A servo motor's rear end needs a cover that carries the shaft's floating bearing, a holding brake inside and an encoder outside, sealed against dust and damp, 120 a year. From the end face of its 130 mm square case, whose bore is 114.8 mm, the 6203 bearing (40 by 12) lies from 4 inside to 8 outside, needs 1 mm of float and is pushed by a wave washer 2 mm high. The brake's face is 5 inside, held by three M5 on a circle of 90, and reacts 32 N m; four M5 on a circle of 128 reach the case. Outside, 14 mm from the case, sits a round encoder cap of 56 bore, held by two M3 at a radius of 32, and its board stands 7 mm further out on two M3 at a radius of 23.

The shield joins four things that must share an axis, so it is milled from one block of 6061.

A spigot of 114.8 mm centres it in the case, and its inner face is also the brake's seat. The bearing bore is 15 mm deep: 12 for the ring, 2 for the washer and 1 for the float. Behind it a 30 mm hole lets the shaft through to the encoder. A round boss, 5 mm high, centres the cap and carries the board.

Spigot and boss each have an O-ring groove. The brake's screw holes are blind and end 4.5 mm short of the outside, so they open no path for water. At 32 N m each brake screw carries only 32 / (3 × 0.045) = 240 N across.

The outline follows the case with its notched corners. The case screws are counterbored 5.5 mm, and the outer rim is broken for the hand.

The part in FreeCAD (millimetres):

```python
"""Rear shield. z runs outward along the motor's axis from its front flange face; the case's end face is z = 228."""

import math
import FreeCAD as App
import Part
from FreeCAD import Vector

EDGE = 0.5  # lead-in on shafts and bores
EDGE_BREAK = 0.4  # on cut edges that a hand meets
SHRUNK = 0.18  # the stator is this much over the case's bore; it goes into a case at 150 C and stays tight in a hot motor
SPIGOT_PLAY = 0.06
PITCH = {3: 0.5, 4: 0.7, 5: 0.8, 6: 1, 8: 1.25, 10: 1.5, 12: 1.75}
CORE = {3: 2.5, 4: 3.3, 5: 4.2, 6: 5, 8: 6.8, 10: 8.5, 12: 10.2}
CLEAR = {3: 3.4, 4: 4.5, 5: 5.5, 6: 6.6, 8: 9, 10: 11, 12: 13.5}
COUNTERBORE = {3: 6.5, 4: 8, 5: 10, 6: 11, 8: 15, 10: 17, 12: 20}
RING_GROOVES = {1.5: (2, 1.15), 2: (2.7, 1.5), 2.5: (3.4, 1.9)}  # by the O-ring's cord: width, depth
RUN_OUT = 2.5  # pitches of drilled hole under a blind thread
REAR_BEARING = (17, 40, 12)  # 6203
MOTOR_SQUARE, MOTOR_FLAT, MOTOR_STEP = 130, 86, 8
MOTOR_L = 242
REAR_T = 14
CASE_PCD = 128
SHIELD_SPIGOT_L = 5
STATOR_D = 115
STATOR_SEAT = STATOR_D - SHRUNK
SHIELD_SPIGOT_D = STATOR_SEAT - SPIGOT_PLAY
BRAKE_PCD = 90
BRAKE_SCREW_DEEP, BRAKE_SCREW_ANGLES = 12.5, (30, 150, 270)
BRAKE_AT = MOTOR_L - REAR_T - SHIELD_SPIGOT_L
REAR_FLOAT, WAVE_H, REAR_HOLE_D = 1, 2, 30  # the rear bearing floats between brake and wave washer
REAR_BEARING_AT = BRAKE_AT + REAR_FLOAT
CAP_BORE = 56
CAP_SCREW_R = 32
CAP_PILOT_L = 5
SHIELD_RING = (112, 1.5)
CAP_RING = (53, 1.5)
BOARD_SCREW_R = 23
SMALL_SCREW_DEEP = 8
DOWN = Vector(0, 0, -1)
UP = Vector(0, 0, 1)


def on_circle(d, angles):
    return [(d / 2 * math.cos(math.radians(a)), d / 2 * math.sin(math.radians(a))) for a in angles]


DIAGONALS = (45, 135, 225, 315)


def stepped(start, *steps, inside=False, edge=EDGE):
    """Half outline (radius, z) of a shaft or bore from steps (diameter, end); each outside corner has its lead-in."""
    way, points = -1 if inside else 1, []
    for k, (d, end) in enumerate(steps):
        rises = [way * (d - steps[n][0]) / 2 if 0 <= n < len(steps) else d for n in (k - 1, k + 1)]
        before, after = (rise if rise < 0.6 else min(edge, rise / 2) for rise in rises)
        points += [(d / 2 - way * before, start), (d / 2, start + before)] if before > 0 else [(d / 2, start)]
        points += [(d / 2, end - after), (d / 2 - way * after, end)] if after > 0 else [(d / 2, end)]
        start = end
    return [point for k, point in enumerate(points) if k == 0 or math.dist(point, points[k - 1]) > 1e-6]


def half_section(outside):
    """The face that is revolved about z."""
    points = outside + [(0, outside[-1][1]), (0, outside[0][1])]
    return Part.Face(Part.makePolygon([Vector(r, 0, z) for r, z in points + points[:1]]))


def sink(place, d, deep, way=DOWN):
    return Part.makeCylinder(d / 2, deep, Vector(*place), way)


def tapped(place, d, deep, way=DOWN):
    return sink(place, d, deep, way).fuse(sink(place, CORE[d], deep + RUN_OUT * PITCH[d], way))


def counterbored(place, d, seat, through):
    return sink(place, COUNTERBORE[d], seat).fuse(sink(place, CLEAR[d], through))


def break_rims(shape, *faces):
    """Takes the sharp edge off the outline of these faces."""
    return shape.makeChamfer(EDGE_BREAK, [edge for face in faces for edge in face.OuterWire.Edges])


def spigot_groove(bore, ring, middle):
    """For the O-ring of a spigot along z that goes into this bore."""
    width, deep = RING_GROOVES[ring[1]]
    base = Vector(0, 0, middle - width / 2)
    return Part.makeCylinder(bore / 2, width, base).cut(Part.makeCylinder(bore / 2 - deep, width, base))


CASE_SCREW_PLACES = on_circle(CASE_PCD, DIAGONALS)
CASE_END = MOTOR_L - REAR_T
SHIELD_SCREW_SEAT = 5.5
REAR_RING_AT = CASE_END - SHIELD_SPIGOT_L / 2
CAP_RING_AT = MOTOR_L + CAP_PILOT_L / 2


def case_outline():
    """The square with a stepped notch at each corner, anticlockwise."""
    half, flat = MOTOR_SQUARE / 2, MOTOR_FLAT / 2
    corner, points = [(half, flat), (half - MOTOR_STEP, flat), (flat, half - MOTOR_STEP), (flat, half)], []
    for _ in range(4):
        points, corner = points + corner, [(-y, x) for x, y in corner]
    return points


CASE_CORNER = 3.2


def case_block(start, length):
    points = [Vector(x, y, start) for x, y in case_outline()]
    block = Part.Face(Part.makePolygon(points + points[:1])).extrude(Vector(0, 0, length))

    def corners(low, high):
        return [
            e for e in block.Edges
            if e.BoundBox.ZLength > length - 0.01
            and low < max(abs(e.CenterOfMass.x), abs(e.CenterOfMass.y)) < high
        ]

    block = block.makeFillet(CASE_CORNER, corners(0, MOTOR_SQUARE / 2 - 1))
    return block.makeFillet(1, corners(MOTOR_SQUARE / 2 - 0.01, MOTOR_SQUARE))


REAR_SHOULDER = REAR_BEARING_AT + REAR_BEARING[2] + WAVE_H
REAR_SHIELD_BORE = stepped(BRAKE_AT, (REAR_BEARING[1], REAR_SHOULDER), (REAR_HOLE_D, MOTOR_L + CAP_PILOT_L), inside=True)
BRAKE_SCREW_PLACES = on_circle(BRAKE_PCD, BRAKE_SCREW_ANGLES)
CAP_SCREW_PLACES = on_circle(2 * CAP_SCREW_R, (90, 270))
BOARD_SCREW_PLACES = on_circle(2 * BOARD_SCREW_R, (90, 270))

shield = case_block(CASE_END, REAR_T)
shield = break_rims(shield, max(shield.Faces, key=lambda face: face.CenterOfMass.z))
spigots = half_section(stepped(BRAKE_AT, (SHIELD_SPIGOT_D, CASE_END + REAR_T / 2), (CAP_BORE - SPIGOT_PLAY, MOTOR_L + CAP_PILOT_L)))
shield = shield.fuse(spigots.revolve(Vector(0, 0, 0), UP, 360)).removeSplitter()
shield = shield.cut(half_section(REAR_SHIELD_BORE).revolve(Vector(0, 0, 0), UP, 360))
shield = shield.cut(spigot_groove(STATOR_SEAT, SHIELD_RING, REAR_RING_AT))
shield = shield.cut(spigot_groove(CAP_BORE, CAP_RING, CAP_RING_AT))
for x, y in CASE_SCREW_PLACES:
    shield = shield.cut(counterbored((x, y, MOTOR_L), 5, SHIELD_SCREW_SEAT, REAR_T))
for x, y in BRAKE_SCREW_PLACES:
    shield = shield.cut(tapped((x, y, BRAKE_AT), 5, BRAKE_SCREW_DEEP, UP))
for place in [(x, y, MOTOR_L) for x, y in CAP_SCREW_PLACES] + [(x, y, MOTOR_L + CAP_PILOT_L) for x, y in BOARD_SCREW_PLACES]:
    shield = shield.cut(tapped(place, 3, SMALL_SCREW_DEEP))

result = shield.removeSplitter()
Part.show(result)
```
